- A carrier for two speed controllers inside a drone's arm tube. It slides in from the outer end and must come out again for a repair.
- Datum: the rotor axis, x outward. The tube's bore is 18 wide and 28 high with R1 corners, free from x -135 to the open end at x 11.5.
- Each controller is 45 x 7 x 22 in a thin plastic sleeve and weighs 22 g. The sleeves must not rub on the metal.
- A level cross sleeve, 7 mm in diameter, goes through the tube at x 0 after the carrier is in.
- Motor leads leave by 8.4 mm holes in the tube's top and bottom at x -21. Folded leads and plugs need most of the bore for 25 mm inboard of them.
- Rotor vibration up to 133 Hz.
- 600 a year, with no budget for a mould.

Width decides this one. Two 7 mm controllers leave 4 mm of an 18 mm bore, so they go back to back on a web only 1.4 mm thick. With 0.4 mm of tape on each side the pack is 16.2 wide.

Runners along the top and bottom, 17.2 wide and 1.8 thick, stand 0.5 mm proud of the pack on each side and touch the tube first. The body is 51 long and 27.2 high, with 0.8 mm chamfers to clear the bore's corners.

A tongue, 3 thick and 12 high, runs from the body to the tube's mouth. Its 7.3 mm hole takes the cross sleeve, which pins the carrier without a screw of its own. Leads pass above, below and beside the tongue, and its end can be gripped to pull everything out.

Each runner has a strip of soft self-adhesive foam, 40 x 12 x 0.8 mm, on its outer face. Without them the carrier would rattle. It has 0.8 mm of play in the bore, both in width and in height, and 0.3 mm on the cross sleeve, while at 133 Hz a swing of only 0.014 mm each way already makes 1 g. The bore squeezes both strips to 0.4 mm, which holds the carrier at mid-height. A foam that gives 20 kPa at half its thickness presses on each strip's 480 mm² with 9.6 N. At a friction of 0.5 the two strips together grip with 9.6 N, 19 times the 0.5 N that the carrier and its controllers weigh. That keeps it from sliding sideways or along the tube, and a hand can still pull it out.

PA12 insulates and is tough at 1.4 mm. Sintering from powder makes web, runners and tongue in one piece without a mould.

CAD program (OpenSCAD, mm):

```openscad
// Controller sled. About the rotor axis. It slides into the tube's outer end with both speed controllers on it, and the cross sleeve pins its tongue.

$fn = 96;
eps = 0.01;

SIDES = [1, -1];
ARM_NOSE = 11.5;  // tube beyond the rotor axis
PRINT_PLAY = 0.3;
POD_SLEEVE_D = 7;
ESC = [45, 7, 22];
ESC_X = -78;  // from the rotor axis
SLED_T = 1.4;
SLED_H = 27.2;  // leaves 0.4 above and below, to which the bore squeezes a 0.8 foam strip on each runner
SLED_L = 51;
// width and height of each
SLED_RUNNER = [17.2, 1.8];
SLED_TONGUE = [3, 12];
SLED_EDGE = 0.8;
TONGUE_CHAMFER = 1.5;

runner_w = SLED_RUNNER[0];
runner_h = SLED_RUNNER[1];
tongue_t = SLED_TONGUE[0];
tongue_h = SLED_TONGUE[1];

// centred box with all its edges chamfered
module chamfered_box(size, c) {
    hull() {
        cube(size - 2 * c * [0, 1, 1], center = true);
        cube(size - 2 * c * [1, 0, 1], center = true);
        cube(size - 2 * c * [1, 1, 0], center = true);
    }
}

// centred rectangle with chamfered corners
module chamfered_rectangle(size, c) {
    hull() {
        square(size - 2 * c * [1, 0], center = true);
        square(size - 2 * c * [0, 1], center = true);
    }
}

module runners() {
    translate([ESC_X, 0, 0])
        difference() {
            chamfered_box([SLED_L, runner_w, SLED_H], SLED_EDGE);
            for (side = SIDES)
                translate([0, side * (SLED_T + runner_w) / 2, 0])
                    cube([SLED_L + 2 * eps, runner_w, SLED_H - 2 * runner_h], center = true);
        }
}

module tongue() {
    length = ARM_NOSE - ESC_X - ESC[0] / 2 - 0.5;
    rotate([90, 0, 0])
        linear_extrude(height = tongue_t, center = true)
            difference() {
                translate([ARM_NOSE - length / 2, 0])
                    chamfered_rectangle([length, tongue_h], TONGUE_CHAMFER);
                circle(d = POD_SLEEVE_D + PRINT_PLAY);
            }
}

union() {
    runners();
    tongue();
}
```
